This is the floor of a 305 g tabletop robot, used indoors and built once a year, and four 5 mm walls are glued on top of it with an outside footprint of 134 x 124 mm, centred on the plate, and a bead of hot glue round their foot. A controller deck is glued on the same face, and the heads of its four screws, 4.5 mm across and 2.5 mm high, point down at x/y = 6.5/40.0, 54.8/38.8, 11.6/-12.0 and 39.6/-12.0 mm from the centre, with the robot facing -y. Plugging in a cable pushes the deck forward with 35 N, 22 mm above the plate, and the table leaves room for 160 x 150 mm.

The plate has to carry the walls, give their glue bead a ledge and let the deck lie flat over its own screw heads. I cut it with a knife from 5 mm paper-faced foam board, which is light and takes glue and paint on its paper.

At 136 x 126 mm it stands 1 mm proud of the walls all round, enough to carry the bead.

Four 5 mm holes go right through at the screw positions. They leave 0.25 mm round each 4.5 mm head, so the heads locate the deck while the glue sets. The heads are 2.5 mm high in a 5 mm board, so they stay clear of the table. A through hole is also easier to cut cleanly in foam board than a pocket. The 35 N push goes into the paper face through the deck's glue, so the plate needs no screws of its own.

CAD program (build123d, mm):

```python
"""Base plate."""

from build123d import *

T = 5
BEAD_W = 1
FOOT_W, FOOT_D = 134, 124  # outside the walls, on the base
BASE_W, BASE_D = FOOT_W + 2 * BEAD_W, FOOT_D + 2 * BEAD_W
UNO_X, UNO_Y = 4, 54  # from the plate's centre to the Arduino Uno's corner by its barrel jack, where UNO_HOLES count from
UNO_HOLES = [(13.97, 2.54), (15.24, 50.8), (66.04, 7.62), (66.04, 35.56)]
HEAD_SEAT = 5  # the deck's screw heads stand in these holes of the base, and locate it
STANDOFFS = [(UNO_X + y, UNO_Y - x) for x, y in UNO_HOLES]

with BuildPart() as base:
    with BuildSketch():
        Rectangle(BASE_W, BASE_D)
        with Locations(*STANDOFFS):
            Circle(HEAD_SEAT / 2, mode=Mode.SUBTRACT)
    extrude(amount=T)

result = base.part
```
